A lamp column of 200 mm diameter rises through the top of a disinfection robot, and this ring-shaped deck closes the gap round it and catches the liquid that runs off. Taking the flat top of the shoulder below as height zero, that shoulder has an opening of 178 mm radius and a flat about 22 mm wide around it, with four screw heads 3 mm high at 187 mm radius to be covered; four posts end 3 mm below zero at 135 mm radius, at 45° to the front, and two drain hoses come up 66 mm either side of the middle and 101 mm forward, to fittings in an 8 mm thick ring that we bond under the deck from 104 to 129.5 mm radius, and that also holds the wiper's foot. A wiper needs 4 mm all round between deck and column, a hand may lean on it with 130 N, and we build 300 a year for daily peroxide cleaning.

Liquid must end in the drains and not in the machine, so the deck is a shallow gutter. I vacuum form it in ABS, 3 mm thick, rout the middle and the rim, and drill the holes.

The gutter's flat floor lies at height zero, so its underside rests on the posts at −3. It runs from 104 mm radius, which leaves the wiper its 4 mm, out to about 148. From there the section climbs to a rounded ridge 12 mm high between radii 180 and 196, then falls to the shoulder at 202. The ridge keeps liquid in, and its 9 mm of hollow covers the shoulder's screw heads.

Four 5.5 mm holes meet the posts. They pierce the wet floor, so their screws need a sealing ring under the head. A lean is carried there and at the outer rim. The two 6 mm drain holes go straight through the floor, without a raised edge that would hold a puddle. The floor is level, so a thin film still stays on it, which the daily cleaning has to wipe off.

The model, in build123d:

```python
"""Shoulder deck. Heights count from the ground under the robot: the shoulder's flat top, the brief's zero, lies at SHOULDER_Z. The front looks toward -y."""

import math
from build123d import *

WALL = 3
BODY_R = 240
SHOULDER_Z = 1166
SHOULDER_HOLE_R = 178
MAST_R, MAST_GAP = 100, 4
DECK = [(202, SHOULDER_Z), (196, 1178, 9), (180, 1178, 20), (152, SHOULDER_Z, 20), (MAST_R + MAST_GAP, SHOULDER_Z)]
CLEAR = {3: 3.4, 4: 4.5, 5: 5.5, 6: 6.6, 8: 9}  # ISO 273, medium
DECK_POST_R = 135
DRAINS = [(66, -101), (-66, -101)]
DRAIN_D = 6
LOW = (Align.CENTER, Align.CENTER, Align.MIN)
HIGH = (Align.CENTER, Align.CENTER, Align.MAX)
CUT = Mode.SUBTRACT


def polar(r, bearing):
    return r * math.sin(math.radians(bearing)), -r * math.cos(math.radians(bearing))


def ring(r, count, start=0, centre=(0, 0)):
    return [(centre[0] + x, centre[1] + y) for x, y in (polar(r, start + 360 * k / count) for k in range(count))]


def corners(points):
    """The lines and arcs of a closed outline."""
    spots, bends = [Vector(p[0], p[1]) for p in points], []
    for k, here in enumerate(spots):
        if len(points[k]) < 3 or not points[k][2]:
            bends.append([here])
            continue
        back, on = (spots[k - 1] - here).normalized(), (spots[(k + 1) % len(spots)] - here).normalized()
        half, r = math.radians(back.get_angle(on)) / 2, points[k][2]
        bends.append([here + back * r / math.tan(half), here + (back + on).normalized() * (r / math.sin(half) - r), here + on * r / math.tan(half)])
    edges = []
    for bend, following in zip(bends, bends[1:] + bends[:1]):
        if len(bend) == 3:
            edges.append(Edge.make_three_point_arc(*bend))
        if (bend[-1] - following[0]).length > 1e-6:
            edges.append(Edge.make_line(bend[-1], following[0]))
    return edges


def outline(points):
    face = Face(Wire(corners(points)))
    return face if face.normal_at().Z > 0 else -face


def parallel(points, gap):
    """The open line that runs a gap to the left of the given one."""
    spots, result = [Vector(p[0], p[1]) for p in points], []
    ways = [(b - a).normalized() for a, b in zip(spots, spots[1:])]
    for point, spot, a, b in zip(points, spots, ways[:1] + ways, ways + ways[-1:]):
        shifted = spot + Vector(-(a + b).Y, (a + b).X) * gap / (1 + a.dot(b))
        result.append((shifted.X, shifted.Y, *(r - gap * math.copysign(1, a.cross(b).Z) for r in point[2:])))
    return result


def strip(points, thickness):
    """The section of a wall that lies to the left of a line."""
    return outline(list(points) + parallel(points, thickness)[::-1])


def run_on(points, start=10, end=10):
    """The same line, made longer at its ends."""
    def past(a, b, length):
        return tuple(Vector(*a[:2]) + (Vector(*a[:2]) - Vector(*b[:2])).normalized() * length)[:2]
    return [past(points[0], points[1], start), *points[1:-1], past(points[-1], points[-2], end)]


def drill(places, d, depth):
    """Holes in the part being built, from each place against its z."""
    with Locations(*places):
        Cylinder(d / 2, depth, align=HIGH, mode=CUT)


def sleeve(bore, outside, length):
    with BuildPart() as part:
        Cylinder(outside / 2, length, align=LOW)
        Cylinder(bore / 2, length, align=LOW, mode=CUT)
    return part.part


DECK_POSTS = ring(DECK_POST_R, 4, 45)

with BuildPart() as deck:
    with BuildSketch(Plane.XZ):
        add(strip(run_on(DECK, 5, 0), WALL))
    revolve(axis=Axis.Z)
    add(Pos(0, 0, SHOULDER_Z - 10) * sleeve(2 * SHOULDER_HOLE_R, 2 * BODY_R, 10), mode=CUT)
    drill([(*p, SHOULDER_Z) for p in DECK_POSTS], CLEAR[5], WALL)
    drill([(*p, SHOULDER_Z) for p in DRAINS], DRAIN_D, WALL)

result = deck.part
```
